A grounding clamp presses bare copper wires against a flat upright seat, and this part does the pressing. All sizes are from the axis of a 5/16-18 stud (7.94 mm) that stands at least 41 mm out of the seat. The seat reaches 18.5 mm above and below it, and the rim of a neighbouring washer lies 13.75 mm to one side. One or two level wires of 4.1 to 13.4 mm lie above or below the stud, and must go in and out with the nut still on. The nut pulls with 8.5 kN through a flat washer of 19 mm outside and 8.7 bore. The part may hang loose on the stud before it is tightened, and it works in damp floor voids and soil. Yearly need: 16,000.

With one thick wire the cap must lean, and with two alike it must stay level. It is a plate 27 mm long and 47 tall. A 24 mm land in the middle keeps the wires off the stud, with a groove on each side, and the curled ends reach past the seat's edges to keep the wires in.

A 13.4 mm wire lifts one groove by about 10.4 over 26.4 mm, a lean of some 22 degrees. The hole therefore flares by 26 degrees, and the boss has a crown of 22 mm radius that rolls under the washer. At the land the hole is only 11.5 long, so a loose cap hangs 1.8 low and still closes on a 4.1 mm wire.

At 16,000 a year it is sand cast flat, with grooves and hole cast in, then tumbled free of burrs. Phosphor bronze stands the damp but yields at 180 MPa; one thick wire brings about 260, so full load needs C95500.

The model, in CadQuery:

```python
"""Cable cap, laid flat: z runs out along the stud from the land's face, x lies along the wire, and y is up on the clamp."""

from math import radians, tan
import cadquery as cq

DRAFT = 1.5
EDGE_R = 1
CAP_L, CAP_TOP, CAP_SHOULDER, CAP_POINT, CAP_TIP_R, CURL_R = 27, 7.5, 12.5, (24.3, -5.3), 1.4, 21
LAND_W, LAND_BEVEL, GROOVE = 24, 1, (14.4, 3)  # on a single wire the cap stands on the land's far edge or on its far curl
BOSS_L, BOSS_TOP, BOSS_SLOPE, BOSS_R, BOSS_BLEND = 26, 11.5, 55, 3, 2
CROWN_R = 22  # rolls under the washer as the cap tilts
HOLE_L, HOLE_W = 11.5, 9.3  # at the land: short, so that a cap that hangs on its stud keeps its grooves over the seat and closes on a 6 AWG wire
HOLE_FLARE = 26  # lets the cap rock onto a single 4/0 wire without touching the stud


def corner(point):
    return cq.selectors.NearestToPointSelector((*point, 0))


# a slice of a barrel that lies along the wire
run = BOSS_TOP / 2 / tan(radians(BOSS_SLOPE))
top, foot = BOSS_L / 2 - run, BOSS_L / 2 + run  # half lengths at BOSS_TOP and at z = 0
profile = (
    cq.Sketch()
    .polygon([(-foot, 0), (foot, 0), (top, BOSS_TOP), (-top, BOSS_TOP), (-foot, 0)])
    .vertices(">Y")
    .fillet(BOSS_R)
)
boss = (
    cq.Workplane("XZ")
    .placeSketch(profile)
    .revolve(360, (0, BOSS_TOP - CROWN_R), (1, BOSS_TOP - CROWN_R))
    .intersect(
        cq.Workplane("XY", origin=(0, 0, BOSS_TOP / 2))
        .box(4 * CROWN_R, 4 * CROWN_R, BOSS_TOP, centered=(True, True, False))
    )
)

# half of the section, from the middle of the cap to the tip of its curl
shoulder, land = (CAP_SHOULDER, CAP_TOP), (LAND_W / 2, 0)
outline = (
    cq.Workplane("XY")
    .moveTo(0, 0)
    .lineTo(0, CAP_TOP)
    .lineTo(*shoulder)
    .tangentArcPoint(CAP_POINT, relative=False)
    .radiusArc(GROOVE, -CURL_R)
    .lineTo(*land)
    .close()
)
section = (
    cq.Sketch()
    .face(outline.val())
    .vertices(corner(land)).fillet(EDGE_R).reset()
    .vertices(corner(GROOVE)).fillet(1.8 * EDGE_R).reset()
    .vertices(corner(CAP_POINT)).fillet(CAP_TIP_R).reset()
)

# the ends lean in by the draft, from their full length at z = 0
lean = BOSS_TOP * tan(radians(DRAFT))
drafted = (
    cq.Workplane("XZ")
    .polyline([
        (-CAP_L / 2 - lean, -BOSS_TOP),
        (CAP_L / 2 + lean, -BOSS_TOP),
        (CAP_L / 2 - lean, BOSS_TOP),
        (-CAP_L / 2 + lean, BOSS_TOP),
    ])
    .close()
    .extrude(CAP_L, both=True)
)
cap = (
    cq.Workplane("YZ")
    .placeSketch(section)
    .extrude(CAP_L, both=True)
    .mirror("XZ", union=True)
    .intersect(drafted)
    .faces("<X or >X")
    .edges()
    .fillet(EDGE_R / 2)
)

# the seam around the foot of the boss is blended into the cap
cap = (
    cap.union(boss)
    .edges(
        cq.selectors.BoxSelector(
            (-(BOSS_L - 1) / 2, -CAP_SHOULDER - 1, CAP_TOP - 0.5),
            ((BOSS_L - 1) / 2, CAP_SHOULDER + 1, CAP_TOP + 0.5),
            boundingbox=True,
        )
    )
    .fillet(BOSS_BLEND)
)

# the land's ends stand clear of the seat
bevels = (
    cq.Workplane("XZ")
    .pushPoints([(CAP_L / 2, 0), (-CAP_L / 2, 0)])
    .polygon(4, 2 * LAND_BEVEL)
    .extrude(GROOVE[0], both=True)
)

hole = cq.Workplane("XY")
for z in (0, BOSS_TOP + 1):
    hole = hole.workplane(offset=z).slot2D(
        HOLE_L + 2 * z * tan(radians(HOLE_FLARE)), HOLE_W + 2 * z * tan(radians(DRAFT)), 90
    )
hole = hole.loft(combine=False)

result = cap.cut(bevels).cut(hole)
```
